Requirements for the piece that joins a 1.5 kg camera to its swivelling yoke and lets it tilt:

- Datum: the middle of the camera; z along the lens, y toward the yoke, x across.
- The camera has a flat pad at y = 41, with M4 threads at z = ±20 and a 10 mm hole at z = 0 for the lead and its rubber sleeve.
- The yoke is 28 mm wide in x, with an M5 thread in each side on the pivot, at y = 62, z = 0. Its end is rounded to 10 mm about the pivot.
- Behind the pivot, 15 mm away, the yoke has a flat disc 44 mm across.
- Tilt: 45 degrees each way, with firm stops. It is set by hand and must then stay put.
- The cart jolts over door sills, indoors and in dusty tunnels.
- Six a year, one for each camera.

A channel that straddles the yoke lets two M5 screws squeeze its cheeks on to it, so the same screws serve as pivot and clamp. They have to hold 1.5 x 9.81 x 0.062 = 0.9 N m at rest, and more on a sill. I mill it from 6061 bar, with the side view and pivot in one set-up, and anodise it.

The cheeks are 4 mm thick and 28.1 mm apart: only 0.1 mm to close, so little of the screws' force goes into bending them.

The stops cost no extra parts. The cheeks are rounded to 14.8 mm about the pivot, which passes the disc with 0.2 mm to spare, and run on into straight flanks that lean so that they land on the disc at 45 degrees.

The floor is 4 mm thick and 54 mm long, with 7 mm of metal beyond each M4 screw's centre. The 10 mm hole goes on through it for the lead.

CAD program (CadQuery, mm):

```python
"""Tilt foot. A channel whose sloping flanks meet the yoke's collar at the ends of the tilt."""

import math
import cadquery as cq

CAM_D = 82
PIVOT_HOLE = 5.1
GROMMET_D = 10
FOOT_SCREW_Z = 20
NECK = 44
CAM_OFFSET = 125
YOKE_W = 28
PIVOT = 19
TILT, TILT_T, TILT_LENGTH, TILT_R, TILT_PLAY = 45, 4, 54, 14.8, 0.1
PIVOT_Y, TILT_HALF = CAM_OFFSET - NECK - PIVOT, (YOKE_W + TILT_PLAY) / 2 + TILT_T
CLEAR = {2.5: 2.9, 3: 3.4, 4: 4.5, 5: 5.5, 6: 6.6, 8: 9, 10: 11, 12: 13}

CAM_R = CAM_D / 2
TILT_LEAN, TILT_END = math.radians(TILT - 0.7), TILT_LENGTH / 2
TILT_TIP = PIVOT_Y + TILT_R / math.cos(TILT_LEAN)
TILT_FLANK = TILT_TIP - TILT_END * math.tan(TILT_LEAN)

# Where the flanks run into the round about the pivot
ROUND_Y, ROUND_Z = PIVOT_Y + TILT_R * math.cos(TILT_LEAN), TILT_R * math.sin(TILT_LEAN)

part = (
    cq.Workplane("YZ")
    .moveTo(CAM_R, -TILT_END)
    .lineTo(TILT_FLANK, -TILT_END)
    .lineTo(ROUND_Y, -ROUND_Z)
    .threePointArc((PIVOT_Y + TILT_R, 0), (ROUND_Y, ROUND_Z))
    .lineTo(TILT_FLANK, TILT_END)
    .lineTo(CAM_R, TILT_END)
    .close()
    .extrude(TILT_HALF, both=True)
)

channel = (
    cq.Workplane("XY")
    .box(2 * (TILT_HALF - TILT_T), TILT_TIP - CAM_R - TILT_T, TILT_LENGTH, centered=(True, False, True))
    .translate((0, CAM_R + TILT_T, 0))
)
part = part.cut(channel)

# Pivot hole through both cheeks
part = (
    part.copyWorkplane(cq.Workplane("YZ", origin=(-TILT_HALF, PIVOT_Y, 0)))
    .circle(PIVOT_HOLE / 2)
    .cutBlind(2 * TILT_HALF)
)

# Foot screws and grommet through the base
part = (
    part.copyWorkplane(cq.Workplane("XZ", origin=(0, CAM_R, 0)))
    .pushPoints([(0, -FOOT_SCREW_Z), (0, FOOT_SCREW_Z)])
    .circle(CLEAR[4] / 2)
    .cutBlind(-TILT_T)
    .copyWorkplane(cq.Workplane("XZ", origin=(0, CAM_R, 0)))
    .circle(GROMMET_D / 2)
    .cutBlind(-TILT_T)
)

result = part
```
